Behind a stage robot's torso, this cover forms the back and the bed for a hand-changed battery 200 mm wide. Heights are from the shoulder axis, depths backward from the middle plane, where the front shell meets it: a frame plate at 46 mm has M3 threads at (±50, -180) and (±72, +38), and two side posts end 117 mm from the middle at depth 43, height -279. The battery spans -235 to +69 and seats at depth 63 on 12 mm collars at (±24, +10) and (±44, -200), with a latch at (0, +11), whose two M3 screw heads stand 3 mm out of the battery 15 mm above and below it, and a 40 x 18 mm socket at (0, -210); also leave room for 79 mm shoulder drums, side vents at the seam, a 124 x 61 mm hatch centred at -313, a collar at +80, two 20 mm round seats for lifting eyes at the seam, 88 mm either side of the middle and up to +84, and the hip drives, up to -317 at the seam. 500 a year.

The frame's pins carry the battery, so the shell must keep out of the way. Its bed has its floor at 60 mm, 3 mm short of where the battery seats, and is 3 mm wider all round.

I mould it in painted PC-ABS with a 2.5 mm wall, drawn backward, with draft on the bed's sides. The four M3 screws to the frame plate sit in wells in the bed's floor, where the battery hides them. Their bosses are 10 mm across.

The upper collars pass through 16 mm holes. The lower pair and the socket share one opening, 104 x 34 mm, which is simpler to mould than three small ones.

Four screws high up would leave the waist loose, so one countersunk screw on each side goes into the side posts. Those holes lie across the mould's pull and are drilled in a jig, which saves two slides. The ledges behind them run on to the wall with draft. Beside the hatch the flanks are sunk about 4.5 mm.

The model, in build123d:

```python
"""Back shell. z is the height over the floor, with the shoulder axis at z = 1330; y is the depth, backward from the middle plane."""

import math
from bisect import bisect
from dataclasses import dataclass, replace
from functools import cache
from itertools import accumulate
from build123d import *

NECK_Z = 1425
SHOULDER_Z = 1330
LEG_X = 126
WALL, SEAM, BAND = 2.5, 0.6, 0.45  # covers; BAND: the share of the width between their two creases
DRAFT, PIN_DRAFT, SHUT_OFF = (math.tan(math.radians(angle)) for angle in (1, 0.6, 3.5))
HOME = Pos(0, 0, 0)
UNIT = {"x": Vector(1, 0, 0), "y": Vector(0, 1, 0), "z": Vector(0, 0, 1)}
FAR = 400


def spot(axis, along, u, v):
    """A point of a sketch square to that axis. Sketches read (y, z) on x, (x, z) on y and (x, y) on z."""
    return Vector(*{"x": (along, u, v), "y": (u, along, v), "z": (u, v, along)}[axis])


def both(*spots):
    """The spots and their mirror images across u = 0."""
    return tuple((s * u, *rest) for u, *rest in spots for s in (1, -1))


def closed(runs):
    """A face from (start, middle or None, end) corners, joined by straight lines."""
    edges = []
    for (a, m, b), (c, _, _) in zip(runs, runs[1:] + runs[:1]):
        if m is not None:
            edges.append(Edge.make_three_point_arc(a, m, b))
        if (c - b).length > 1e-6:
            edges.append(Edge.make_line(b, c))
    return Face(Wire(edges))


def outline(*corners):
    """A polygon of (u, v) or (u, v, corner radius)."""
    points, runs = [Vector(c[0], c[1]) for c in corners], []
    for k, (p, c) in enumerate(zip(points, corners)):
        if len(c) == 2 or not c[2]:
            runs.append((p, None, p))
            continue
        a, b = (points[k - 1] - p).normalized(), (points[(k + 1) % len(points)] - p).normalized()
        half = math.acos(a.dot(b)) / 2
        runs.append((p + a * (c[2] / math.tan(half)), p + (a + b).normalized() * (c[2] / math.sin(half) - c[2]), p + b * (c[2] / math.tan(half))))
    return closed(runs)


def symmetric(*corners):
    """A polygon from its half on +u."""
    return outline(*corners, *((-c[0], *c[1:]) for c in reversed(corners) if c[0]))


def lobes(*circles):
    """The tangent outline round circles (u, v, r), anticlockwise; a negative r is a hollow bend."""
    normals, runs = [], []
    for (u, v, r), (u2, v2, r2) in zip(circles, circles[1:] + circles[:1]):
        normals.append(math.atan2(v2 - v, u2 - u) - math.acos((r - r2) / math.hypot(u2 - u, v2 - v)))
    for k, (u, v, r) in enumerate(circles):
        a, b = normals[k - 1], normals[k]
        sweep = (b - a) % math.tau if r > 0 else -((a - b) % math.tau)
        runs.append(tuple(Vector(u + r * math.cos(t), v + r * math.sin(t)) for t in (a, a + sweep / 2, b)))
    return closed(runs)


def box(u0, u1, v0, v1, r=0):
    return outline((u0, v0, r), (u1, v0, r), (u1, v1, r), (u0, v1, r))


def disc(d, u=0, v=0):
    return Face(Wire.make_circle(d / 2, Plane((u, v, 0))))


def slot(u0, v0, u1, v1, width):
    return lobes((u0, v0, width / 2), (u1, v1, width / 2))


def grown(face, by):
    return Face(face.outer_wire().offset_2d(by))


def sketch_plane(axis, along):
    return Plane(spot(axis, along, 0, 0), x_dir=spot(axis, 0, 1, 0), z_dir=UNIT[axis] * (-1 if axis == "y" else 1))


def prism(axis, a, b, face):
    return Solid.extrude(sketch_plane(axis, a) * face, UNIT[axis] * (b - a))


def rod(axis, a, b, d, u=0, v=0):
    return Solid.make_cylinder(d / 2, abs(b - a), Plane(spot(axis, min(a, b), u, v), z_dir=UNIT[axis]))


def flared(axis, a, b, small, large):
    """A body with draft, from one outline at a to another at b."""
    return Solid.make_loft([(sketch_plane(axis, along) * face).outer_wire() for along, face in ((a, small), (b, large))], ruled=True)


def drafted(axis, a, b, face, by=0, slope=DRAFT):
    """An extrusion of the outline, grown by so much, that widens from a to b."""
    return flared(axis, a, b, grown(face, by + 0.01), grown(face, by + 0.01 + slope * abs(b - a)))


def pocket(axis, a, b, *faces):
    add([prism(axis, a, b, f) for f in faces], mode=Mode.SUBTRACT)


def keep(axis, face):
    add(prism(axis, -FAR, FAR, face), mode=Mode.INTERSECT)


def spun(*profile):
    """A solid of revolution about z from (diameter, z) or (diameter, z, corner radius)."""
    return Solid.revolve(Plane.XZ * outline(*((p[0] / 2, *p[1:]) for p in profile)), 360, Axis.Z)


THREADS = {2: (0.4, 2.4, 3.8, 4.3, 1.5), 2.5: (0.45, 2.9, 4.5, 5.1, 2), 3: (0.5, 3.4, 5.5, 6.1, 2.5), 4: (0.7, 4.5, 7, 7.5, 3),
           5: (0.8, 5.5, 8.5, 9, 4), 6: (1, 6.6, 10, 11, 5), 8: (1.25, 9, 13, 15, 6), 2.9: (1.06, 3.4, 5.6, 6.1, 2)}
TAPPING = 2.9
BOSS = 10
SUNK_HEAD = 2.24
SINK_RISE = 4.5


@dataclass(frozen=True)
class Screws:
    """Equal screws along an axis. Their heads bear at `head` and look toward `way`; `grip` of clearance hole lies under them."""
    m: float
    length: float
    axis: str
    way: int
    head: float
    grip: float
    spots: tuple
    sunk: bool = False  # countersunk, with the top of the head at `head`
    button: bool = False

    @property
    def size(self):
        return f"{'M' * (self.m != TAPPING)}{self.m}x{self.length}"

    @property
    def kind(self):
        return ("Tapping screw", "TAPPING") if self.m == TAPPING else ("Countersunk screw", "ISO10642") if self.sunk else ("Button screw", "ISO7380") if self.button else ("Screw", "ISO4762")

    def rods(self, d, low, high):
        return [rod(self.axis, self.head + self.way * low, self.head + self.way * high, d, u, v) for u, v in self.spots]

    def cones(self, d, start, end, grows=1):
        """As rods, with draft from the start on."""
        way, length = UNIT[self.axis] * self.way * (end - start), abs(end - start)
        return [Solid.make_cone(d / 2, d / 2 + grows * length * PIN_DRAFT, length, Plane(spot(self.axis, self.head + self.way * start, u, v), z_dir=way)) for u, v in self.spots]

    def raised(self, *lengths):
        """The screws as they sit on spacers of these lengths."""
        return [replace(self, head=self.head + self.way * length, spots=(at,), sunk=True) for at, length in zip(self.spots, lengths)]

    def places(self):
        return [Plane(spot(self.axis, self.head, u, v), z_dir=UNIT[self.axis] * self.way).location for u, v in self.spots]


def wells(screws, depth):
    """The mould's pins for screws that are sunk into a shell."""
    _, clear, _, bore, _ = THREADS[screws.m]
    return [hole.fuse(well) for hole, well in zip(screws.rods(clear, -screws.grip - 0.5, 0), screws.cones(bore, 0, depth))]


def countersink(*sets, rise=SINK_RISE, at=HOME):
    for s in sets:
        clear, head = THREADS[s.m][1], SUNK_HEAD * s.m
        tool = spun((0, -s.grip - 0.5), (clear, -s.grip - 0.5), (clear, (clear - head) / 2), (head + 2 * rise, rise), (0, rise))
        add([at * place * tool for place in s.places()], mode=Mode.SUBTRACT)


def ledges(screws, toward, half=4.5):
    """Seats inside a shell for screws from the side. Past their flat they run on along the mould's pull, with draft, until they meet the wall."""
    face, back = (screws.head - screws.way * (screws.grip - rise) for rise in (0, 20))

    def cross(y, z, along):
        high = half + (along + half) * PIN_DRAFT
        return (sketch_plane("y", y + toward * along) * box(face - screws.way * max(along - 4, 0) * DRAFT, back, z - high, z + high)).outer_wire()

    return [Solid.make_loft([cross(y, z, along) for along in (-half, 4, 74)], ruled=True) for y, z in screws.spots]


def section(z, x0, x1, y0, y1, front, back, mid, *more):
    """The outline at height z, widest at y = mid. front, back: 2 an ellipse, 3 full, 6 nearly square.
    more: how flat the band down the middle is, in front and behind (0 to 1); such a body is moulded, and has draft both ways from mid.
    After those, a step in the back: the share of the width at which it begins, and the share of the depth by which the flanks lie lower."""
    x, half, edges, flats = (x0 + x1) / 2, (x1 - x0) / 2, [], more[:2]
    for deep, power, flat, step_ in zip((y1 - mid, y0 - mid), (back, front), flats[::-1] or (0, 0), (more[2:], ())):
        brow, lean = (1 - BAND ** power) ** (1 / power), DRAFT * abs(deep) * bool(flats)
        ridge, drop = step_ or (0, 0)
        ramp = (1 - ridge) / 4

        def point(turn):
            u, v = abs(math.cos(turn)) ** (2 / power), abs(round(math.sin(turn), 12)) ** (2 / power)
            v = (v - flat * max(v - brow, 0)) / (1 - flat * (1 - brow)) * (1 - drop * min(1, max(0, (u - ridge) / ramp)))
            return Vector(x + (half - lean * v) * math.copysign(u, math.cos(turn)), mid + deep * v, z)

        shares, counts = ((1, ridge + ramp, ridge, BAND), (4, 2, 4)) if step_ else ((1, BAND), (6,))
        turns = [math.acos(share ** (power / 2)) for share in shares]
        turns += [math.pi - turn for turn in reversed(turns)]
        for a, b, count in zip(turns, turns[1:], (*counts, 3, *counts[::-1])) if flats else ((0, math.pi, 12),):
            fine = [point(a + (b - a) * k / 120) for k in range(121)]
            run = [0, *accumulate((q - p).length for p, q in zip(fine, fine[1:]))]
            spots = [(min(bisect(run, s := run[-1] * k / count) - 1, 119), s) for k in range(count + 1)]
            points = [fine[i] + (fine[i + 1] - fine[i]) * ((s - run[i]) / (run[i + 1] - run[i])) for i, s in spots]
            ways = [(point(t + 1e-7) - point(t)).normalized() * (run[-1] / count) for t in (a, b - 1e-7)]
            edges.append(Edge.make_spline(points, ways, parameters=list(range(count + 1)), scale=False))
    return Wire(edges)


def even(rows, count):
    """Rows at even steps, on curves that pass through the given ones and never overshoot them."""
    steps = [math.hypot(b[0] - a[0], max(abs(v - u) for u, v in zip(a[1:5], b[1:5]))) for a, b in zip(rows, rows[1:])]
    rates = [[(v - u) / h for u, v in zip(a, b)] for a, b, h in zip(rows, rows[1:], steps)]
    slopes = [rates[0], *([2 * p * q / (p + q) if p * q > 0 else 0 for p, q in zip(a, b)] for a, b in zip(rates, rates[1:])), rates[-1]]
    out = []
    for i in range(count):
        s, k = i * sum(steps) / (count - 1), 0
        while k < len(steps) - 1 and s > steps[k]:
            s, k = s - steps[k], k + 1
        t, h = s / steps[k], steps[k]
        out.append([(1 + 2 * t) * (1 - t) ** 2 * a + t * (1 - t) ** 2 * h * p + t * t * (3 - 2 * t) * b + t * t * (t - 1) * h * q
                    for a, b, p, q in zip(rows[k], rows[k + 1], slopes[k], slopes[k + 1])])
    return out


@cache
def body(rows, wall=0, shut=(False, False), count=22):
    """A smooth solid through rows (z, x0, x1, y0, y1, front, back, mid). With a wall: the room inside, open at the ends that aren't shut."""
    if wall:
        fine = even(rows, 300)
        low, high = rows[0][0] + wall * shut[0], rows[-1][0] - wall * shut[1]
        rows = [[r[0], *(s * min(s * q[i] - math.sqrt(wall ** 2 - (q[0] - r[0]) ** 2) for q in fine if abs(q[0] - r[0]) < wall) for i, s in ((1, -1), (2, 1), (3, -1), (4, 1))), *r[5:]]
                for r in fine if low - 1e-6 <= r[0] <= high + 1e-6]
        rows = [rows[round(k * (len(rows) - 1) / 29)] for k in range(30)]
        rows[0][0] -= 0.5 * (not shut[0])
        rows[-1][0] += 0.5 * (not shut[1])
    return Solid.make_loft([section(*r) for r in even(rows, count)])


def centred(*rows):
    """Rows (z, half width, y0, y1, front, back, mid) of a body that is symmetric about x = 0."""
    return tuple((z, -half, half, *rest) for z, half, *rest in rows)


def hollow(room, *kept):
    """Takes the room out of the piece, but for the bosses and pads that stay."""
    add(room.cut(*kept) if kept else room, mode=Mode.SUBTRACT)


RECESS = 1.5
INNER_X = (109, 116)
OUTER_X = (138.5, 146.5)
KNEE_BEARING_X = (INNER_X[0] - 3, OUTER_X[0] - 1)
THIGH_OUT_SCREWS = [Screws(3, 8, "x", 1, OUTER_X[1] + 2.5, 2.5, s) for s in (((-30, 660), (-22, 520)), ((31, 707), (5, 539)), ((-39, 421), (13, 411), (5, 492)))]
THIGH_IN_SCREWS = [Screws(3, 8, "x", -1, x - 2.5, 2.5, s) for x, s in ((KNEE_BEARING_X[0], ((-52, 640), (-42, 520))), (INNER_X[0], ((15, 596),)), (INNER_X[0], ((-41, 428), (17, 440), (4, 496))), (INNER_X[0], ((-35, 676), (-3, 676))))]
SHIN_HALF = 24
SHIN_TOP_SCREW = Screws(3, 8, "x", 1, LEG_X + SHIN_HALF + 2.5, 2.5, ((-27, 339),))
ROLL_FACE = -40
ARM_BACK_SCREWS = Screws(3, 8, "y", 1, ROLL_FACE + RECESS + 2.5, 2.5, both((7, -49.5)))
FRAME_Y = 40
FRAME_PLATE = 6
FRAME_OUT = FRAME_Y + FRAME_PLATE
WEB_X = (89, 97)
HOIST_X, HOIST_Z, HOIST_SEAT = 88, 1414, 20  # two seats at the collar's edge, outside the head, take a gantry's eyebolts DIN 580 M8
HOIST_PLUGS = Screws(8, 12, "z", 1, HOIST_Z, 0, both((HOIST_X, 0)))
BACK_SCREWS = Screws(3, 8, "y", 1, FRAME_OUT + 2.5, 2.5, both((50, 1150), (72, 1368)))
WAIST_SCREWS = [Screws(3, 8, "x", s, s * (WEB_X[1] + 2.5), 2.5, ((43, 1051),)) for s in (1, -1)]
PACK_FACE = 63
LATCH_Z = 1341
PACK_PINS, LATCH_STUD = (Screws(5, 6, "y", 1, FRAME_OUT, 0, spots) for spots in (both((24, 1340), (44, 1130)), ((0, LATCH_Z),)))
LATCH_SCREWS = Screws(3, 8, "y", -1, PACK_FACE, WALL, ((0, LATCH_Z - 15), (0, LATCH_Z + 15)))
TORSO = centred((880, 44, -44, 10, 3.4, 2.4, 0, 0.9, 0.8, 0.6, 0), (890, 62, -64, 30, 3, 2.6, 0, 0.9, 0.8, 0.6, 0), (912, 82, -85, 60, 2.6, 3, 0, 0.9, 0.8, 0.6, 0), (955, 108, -94, 100, 2.2, 3.6, 0, 0.9, 0.8, 0.59, 0.03),
                (975, 119, -96, 108, 2.1, 3.7, 0, 0.9, 0.8, 0.58, 0.05), (1000, 125, -97, 110, 2, 3.7, 0, 0.9, 0.8, 0.59, 0.06), (1050, 125, -98, 110, 2, 3.5, 0, 0.9, 0.8, 0.68, 0.09),
                (1120, 121, -100, 106, 2.1, 3.2, 0, 0.9, 0.8, 0.85, 0.16), (1170, 128, -102, 101, 2.2, 3.1, 0, 0.9, 0.6, 0.87, 0.19), (1230, 138, -104, 97, 2.4, 3, 0, 0.8, 0.3, 0.85, 0.19),
                (1270, 143, -103, 95, 2.7, 3.3, 0, 0.2, 0, 0.82, 0.17), (1320, 141, -101, 89, 2.9, 3.5, 0, 0, 0, 0.8, 0.15), (1360, 140, -94, 80, 2.9, 3.7, 0, 0, 0, 0.77, 0.12),
                (1382, 138, -86, 73, 2.8, 3.7, 0, 0, 0, 0.73, 0.08), (1395, 127, -80, 68, 2.8, 3.3, 0, 0, 0, 0.72, 0.04), (1405, 108, -72, 66, 2.5, 2.8, 0, 0, 0, 0.72, 0),
                (1415, 83, -63, 63, 2.2, 2.5, 0, 0, 0, 0.72, 0), (NECK_Z - 2.2, 59, -56, 58, 2, 2.3, 0, 0, 0, 0.72, 0))
PACK_Y = 60
PACK_ROUND = 7
PACK_OUTLINE = ((66, 1095), (100, 1176), (98, 1275), (90, 1372), (70, 1399))  # x, z
COLLAR_Z = 1410
BLUNT = 0.9  # where the collar's seam crosses the shoulders' flat slope, the edges end this thick
SHUT_BOTH = (True, True)
SPACED = {"thigh front": ((THIGH_OUT_SCREWS[0], 40, 30), (THIGH_IN_SCREWS[0], 25, 20)), "thigh back": ((THIGH_OUT_SCREWS[1], 45, 30), (THIGH_IN_SCREWS[1], 25)),
          "shin front": ((SHIN_TOP_SCREW, 10),), "back": ((WAIST_SCREWS[0], 20), (WAIST_SCREWS[1], 20)), "arm back": ((ARM_BACK_SCREWS, 45, 45),)}  # tapped holes of the frames, and the lengths of the standoffs in them
THIGH_FRONT_SCREWS, THIGH_BACK_SCREWS, SHIN_FRONT_SCREWS, WAIST_COVER_SCREWS, _ = ([s for screws, *lengths in sets for s in screws.raised(*lengths)] for sets in SPACED.values())


def vent_outline():
    """Tallest at the seam, so that both shells leave their moulds"""
    return outline((-30, 1141, 9), (0, 1138), (26, 1142, 9), (26, 1233, 12), (0, 1235), (-22, 1229, 9))


def hatch_outline():
    return box(-62, 62, 986, 1047, 14)


def pack_opening():
    return grown(symmetric(*((*p, PACK_ROUND) for p in PACK_OUTLINE)), 3)


def torso_openings(by=0):
    """For the shoulder mounts, the vents, the hips and the eyebolts' seats."""
    hips = outline((-16, 860), (-16, 900), (-52, 945, 10), (0, 1013), (26, 1011, 8), (68, 971, 20), (92, 961, 30), (FAR, 940), (FAR, 860))
    seats = [rod("z", 1395, 1440, HOIST_SEAT + 2 + 2 * by, *p) for p in HOIST_PLUGS.spots]
    return [*(prism("x", -FAR, FAR, grown(face, by) if by else face) for face in (disc(81, 0, SHOULDER_Z), vent_outline(), hips)), *seats]


def torso_room():
    return body(TORSO, WALL, SHUT_BOTH, 30)


def torso_skin(sunk=0):
    return body(TORSO, sunk, count=30)


def level_of(solid, z):
    return Pos(0, 0, -z) * solid.intersect(Plane.XY.offset(z))[0]


def pack_recess(wall=0):
    recess = drafted("y", PACK_Y - wall, PACK_Y + 60, pack_opening(), wall)
    return recess.fillet(3 + wall, recess.faces().sort_by(Axis.Y)[0].edges())


def waist_panels(wall=0):
    """Beside the hatch and up to the vents, the flanks sink once more."""
    line = ((89, 930), (95, 1000, 200), (106, 1050, 200), (113, 1105, 30), (136, 1128), (160, 1128), (160, 930))
    return [drafted("y", -10, 120, outline(*((s * x, *rest) for x, *rest in line)), wall) for s in (1, -1)]


def waist_skin(sunk=0):
    return Pos(0, -4, 0) * torso_skin(0.5 + sunk)


def waist_sink(wall=0):
    return [panel.cut(waist_skin(wall)) for panel in waist_panels(wall)]


drilled = True

with BuildPart() as part:
    add(torso_skin())
    keep("x", box(SEAM / 2, FAR, 900, COLLAR_Z - SEAM))
    add(waist_sink(), mode=Mode.SUBTRACT)
    hollow(torso_room(), pack_recess(WALL), *waist_sink(WALL), *BACK_SCREWS.cones(BOSS, -BACK_SCREWS.grip, 11), *(seat_ for s in WAIST_COVER_SCREWS for seat_ in ledges(s, 1)))
    add(pack_recess(), mode=Mode.SUBTRACT)
    pocket("z", COLLAR_Z - 3, COLLAR_Z, level_of(torso_room(), COLLAR_Z - SEAM - BLUNT))
    pocket("y", 50, FAR, box(-52, 52, 1104, 1138, 6), grown(hatch_outline(), SEAM), *(disc(16, *p) for p in PACK_PINS.spots[:2]), slot(*LATCH_SCREWS.spots[0], *LATCH_SCREWS.spots[1], 16))
    add([*torso_openings(), *wells(BACK_SCREWS, 20)], mode=Mode.SUBTRACT)
    if drilled:
        countersink(*WAIST_COVER_SCREWS)

result = part.part
```
